A navigation scanner must sweep level, but the welded arch of the truck beneath it never comes out quite true. This piece sits between them. Sizes in mm from the scanner's axis.
- Scanner: base Ø72, 0.6 kg, three M4 threads in its underside on a Ø50 circle, one of them at (0, 25). Its cable leaves at the centre, with a plug that needs a Ø22 hole.
- Arch head: top 94 × 100, with M5 threads at (−36, −34), (36, −34) and (36, 34).
- The seat stands 5 above the head and must be adjustable by 2 either way at each thread, then locked.
- Set once with hand tools; indoor vibration.
- One per truck, 300 a year.

Three points level a plane without rocking, so the seat stands on three M5 screws in the head's threads, with a thin nut under the seat to lock each one. Moving a corner by 2 mm over the 72 between screws tilts the scanner by 1.6°.

Plate is all it needs. I take 5 mm 6061-T6, light at the top of a tall arch and stiff enough for 0.6 kg, cut by laser and powder coated.

The scanner's M4 screws come from below. Their countersinks are 2.5 deep, half the plate, so no head stands in the 5 mm gap. At 94 × 86 the seat stays within the head's outline and leaves 9 mm from each levelling screw to the edge. The screws lie 49.5 from the axis, so a key reaches them beside the scanner. The middle has the 22 mm hole for the plug.

The model, in OpenSCAD:

```openscad
// Scanner seat. Stands on three screws: each sets its corner by 2 mm either way, and a nut under the seat locks it.

$fn = 96;

function polar(radius, degrees) = [radius * cos(degrees), radius * sin(degrees)];

function circle_of(diameter, count, start = 0) =
    [for (k = [0 : count - 1]) polar(diameter / 2, start + 360 * k / count)];

SEAT_SIZE = [94, 86];
SEAT_T = 5;
SEAT_SCREWS = [[-36, -34], [36, -34], [36, 34]];
LASER_SCREWS = circle_of(50, 3, 90);
RIDGE_HOLE = 22;
FREE_HOLE = [[3, 3.4], [4, 4.5], [5, 5.5], [6, 6.6], [8, 9], [10, 11], [12, 13.5]];
SUNK_HEAD = 2.24;
eps = 0.01;

module hole(places, d, long) {
    for (at = places)
        translate([at[0], at[1], -eps])
            cylinder(d = d, h = long + 2 * eps);
}

// A through hole for an ISO 10642 screw.
module countersunk(places, d, long) {
    hole(places, lookup(d, FREE_HOLE), long);
    head_h = (SUNK_HEAD - 1) * d / 2;
    for (at = places)
        translate([at[0], at[1], -eps])
            cylinder(r1 = SUNK_HEAD * d / 2 + eps, r2 = d / 2, h = head_h + eps);
}

module window(size, r) {
    offset(r = r)
        square([size[0] - 2 * r, size[1] - 2 * r], center = true);
}

difference() {
    linear_extrude(height = SEAT_T)
        window(SEAT_SIZE, 8);
    hole([[0, 0]], RIDGE_HOLE, SEAT_T);
    hole(SEAT_SCREWS, lookup(5, FREE_HOLE), SEAT_T);
    countersunk(LASER_SCREWS, 4, SEAT_T);
}
```
